Join a servo motor to a ball screw. The motor's shaft is plain, 35 +0.010/0, with 75 mm free to grip. The screw's journal is plain too, 20 across, and its end lies 2 mm from the shaft's end on the same axis. Neither has a key or a flat.

The joint passes 32 N m in both directions, reversing all day, at up to 3000 rpm. It must have no backlash and no give in twist, because the axis is positioned through it. The machine holds the two shafts in line.

It turns inside a 90 mm bore and is tightened through a side opening with a hex key. A fitter must be able to release either end alone. Oil mist around it. Build rate: 3,000 a year.

With plain shafts and no backlash allowed, I clamp by friction. A single piece of C45, 66 across and 70 long, is stiff in twist. Both bores, 20 and 35.02, are turned in one chucking so that they line up. It is blackened against rust.

Near each end a cross slit, 2 wide, frees half a ring, about 16 long. A 1 mm slit along the axis lets an M8 screw draw it shut, so either end opens alone. At 35 N m a screw pulls 21.9 kN. On the smaller bore that holds at least 2 × 0.15 × 21.9 kN × 10 mm = 66 N m, twice the peak. The screws must be of class 12.9: at 35 N m an 8.8 one yields.

The 66 diameter comes from the motor's end: the screw sits 25 off the axis, which leaves 3 of wall beside the bore and keeps the head's seat in the metal. The two screws sit on opposite sides, which offsets part of their imbalance.

The part in build123d (millimetres):

```python
"""Clamp coupling."""

from build123d import *

LEAD_IN = 0.5
SHAFT_D = 35
COUPLING_D = 66
COUPLING_L = 70
LOAD_BORE, LOAD_BORE_L, COUPLING_PLAY = 20, 25, 0.02
SLIT_W, CROSS_SLIT_W, CROSS_SLIT_IN, CROSS_SLIT_PAST = 1, 2, 17.5, (7, 2)
SAW_D, SAW_STOP = 50, (4, 11)  # the slitting saw, and how far from the axis its middle stops; at the load's end it nicks the far wall
PINCH_IN, PINCH_OFF, PINCH_SEAT, PINCH_SINK_D = 8.5, (22, 25), 8.5, 14  # tightened to 35 N m, the smaller bore holds at least 66 N m
CLEARANCE = {3: 3.4, 4: 4.5, 8: 9}
UP = (Align.CENTER, Align.CENTER, Align.MIN)
DOWN = (Align.CENTER, Align.CENTER, Align.MAX)


def outline(corners, plane=Plane.XY):
    """A sketch through corners (x, y) or (x, y, radius)."""
    with BuildSketch() as sketch:
        with BuildLine():
            Polyline(*[c[:2] for c in corners], close=True)
        make_face()
        for x, y, radius in (c for c in corners if len(c) == 3):
            fillet(sketch.vertices().sort_by_distance((x, y, 0))[0], radius)
    face = sketch.face()
    return plane * Sketch([face if face.normal_at().Z > 0 else -face])


def half_section(*corners):
    """The sketch to revolve about z: corners (r, z) or (r, z, radius)."""
    return outline(corners, Plane.XZ)


def coupling_bore_corners():
    load, motor = LOAD_BORE / 2, (SHAFT_D + COUPLING_PLAY) / 2
    return [(load + LEAD_IN, 0), (load, LEAD_IN), (load, LOAD_BORE_L), (motor, LOAD_BORE_L), (motor, COUPLING_L - LEAD_IN), (motor + LEAD_IN, COUPLING_L)]


PINCH_SPOTS = [(PINCH_OFF[0], PINCH_IN), (-PINCH_OFF[1], COUPLING_L - PINCH_IN)]  # x, z: the load's end, the motor's end

r = COUPLING_D / 2
with BuildPart() as coupling:
    revolve(half_section((r, COUPLING_L - 1), (r - 1, COUPLING_L), *coupling_bore_corners()[::-1], (r - 1, 0), (r, 1)), Axis.Z)
    # at each end a cross slit frees half a ring, and a slit along the axis lets its screw draw it shut
    for side, z, past, stop in zip((1, -1), (CROSS_SLIT_IN, COUPLING_L - CROSS_SLIT_IN), CROSS_SLIT_PAST, SAW_STOP):
        with Locations((side * (r - past), 0, z)):
            Box(COUPLING_D, COUPLING_D + 2, CROSS_SLIT_W, mode=Mode.SUBTRACT)
        with BuildSketch(Plane.XZ), Locations((side * (stop + r), z - side * SAW_D / 2)):
            SlotCenterToCenter(COUPLING_D, SAW_D)
        extrude(amount=SLIT_W / 2, both=True, mode=Mode.SUBTRACT)
    for x, z in PINCH_SPOTS:
        with Locations(Location((x, 0, z), (-90, 0, 0))):
            Cylinder(8 / 2, r, align=DOWN, mode=Mode.SUBTRACT)
            Cylinder(CLEARANCE[8] / 2, r, align=UP, mode=Mode.SUBTRACT)
        with BuildSketch(Plane.XZ.offset(-PINCH_SEAT)), Locations((1.5 * x, z)):
            SlotCenterToCenter(abs(x), PINCH_SINK_D)  # the head's seat, open to the rim
        extrude(amount=-r, mode=Mode.SUBTRACT)

result = coupling.part
```
